Design the output shaft of a small toy gearbox with a slip clutch, 100,000 a year. All positions are x, forward from the toy's rear end.

- Tail hub: hexagon socket 3.92 mm across flats, x = 1 to 7, pressed on from the rear.
- Plastic bearings: bore 5.2 at x = 7.3 to 9.3; blind bore 4.2 at 23.8 to 26.8.
- Clutch spring: 9.6 mm outside, rear end at x = 10.9, pushing back with 22 to 25 N in an 11.4 mm room.
- Gear: bore 5.2, x = 13 to 19; it turns on the shaft and slides back 0.6.
- Clutch ring: hexagon bore 4.08, x = 19 to 22.9; it must turn with the shaft.
- E-clip DIN 6799-3.2 in front of the ring, rear face at x = 22.9.

Spring, gear and ring go on from the front, the clip from the side. Torque reaches 0.21 N m. A cat's 70 N pull acts 12.5 mm off the axis.

Spring, gear and ring go on from the front, so the shaft steps down that way: a 9.6 mm collar, a 5 mm journal, a 4 mm hexagon and a 4 mm round end. The collar is the spring's seat, 1.5 mm thick. The journal runs in the rear bearing and carries the loose gear. A second 4 mm hexagon at the rear takes the hub.

The cat's pull sets the strength. In the rear hexagon it makes 70 × 12.5 / 6.7 = 131 MPa, easy for steel C10C. The torque adds little.

At this volume the shaft is cold headed. Turned from bar, most of the metal would go to chips for the sake of one collar. The collar needs 1.5 × 9.6² / 5² = 5.5 mm of 5 mm wire, little more than one diameter, which upsets without buckling. The front hexagon is trimmed, and the clip's groove, 3.2 mm across at the bottom, is rolled. Zinc plating keeps rust off.

The part in FreeCAD (millimetres):

```python
"""Output shaft. Its z is the brief's x, from the same origin."""

import math
import FreeCAD as App
import Part
from FreeCAD import Vector

JOURNAL_D = 5
SHAFT_D = 4
SHAFT_X0 = 1
SHAFT_X1 = 26.6
SHAFT_CHAMFER = 0.3
JOURNAL_X0, JOURNAL_X1, COLLAR_X, COLLAR_D, COLLAR_T = 7.1, 18.9, 9.4, 9.6, 1.5
HEX_AF = 4
HEX_X1 = 22.5
CLIP_X = 22.9
CLIP_T = 0.6
GROOVE_D = 3.2
GROOVE_W = 0.65
SPRING_X = COLLAR_X + COLLAR_T


def rod(start, end, d):
    """A plain cylinder on the z axis."""
    return Part.makeCylinder(d / 2, end - start, Vector(0, 0, start))


def circles(shape):
    return [e for e in shape.Edges if isinstance(e.Curve, Part.Circle)]


def make_output_shaft():
    journal = rod(JOURNAL_X0, JOURNAL_X1, JOURNAL_D)
    journal = journal.makeChamfer(SHAFT_CHAMFER / 2, circles(journal))
    collar = rod(COLLAR_X, SPRING_X, COLLAR_D)
    collar = collar.makeFillet(0.2, circles(collar))
    # a hexagon for the tail's hub, and one for the clutch ring
    hexagons = []
    corner_r = HEX_AF / 2 / math.cos(math.pi / 6)
    for start, end in ((SHAFT_X0, JOURNAL_X0), (JOURNAL_X1, HEX_X1)):
        points = [
            Vector(corner_r * math.cos(i * math.pi / 3), corner_r * math.sin(i * math.pi / 3), start)
            for i in range(6)
        ]
        face = Part.Face(Part.makePolygon(points + points[:1]))
        hexagons.append(face.extrude(Vector(0, 0, end - start)))
    tip = rod(HEX_X1, SHAFT_X1, SHAFT_D - 0.01)
    tip = tip.makeChamfer(SHAFT_CHAMFER, [e for e in circles(tip) if e.CenterOfMass.z > SHAFT_X1 - 0.01])
    shaft = journal.multiFuse([collar, tip] + hexagons).removeSplitter()

    x = HEX_AF / 2 - SHAFT_CHAMFER
    points = [Vector(x, 0, SHAFT_X0), Vector(x + 1, 0, SHAFT_X0), Vector(x + 1, 0, SHAFT_X0 + 1)]
    bevel = Part.Face(Part.makePolygon(points + points[:1]))
    shaft = shaft.cut(bevel.revolve(Vector(0, 0, 0), Vector(0, 0, 1), 360))

    groove_x1 = CLIP_X + CLIP_T
    groove = rod(groove_x1 - GROOVE_W, groove_x1, 2 * SHAFT_D)
    groove = groove.cut(rod(groove_x1 - GROOVE_W, groove_x1, GROOVE_D))
    return shaft.cut(groove).removeSplitter()


result = make_output_shaft()
Part.show(result)
```
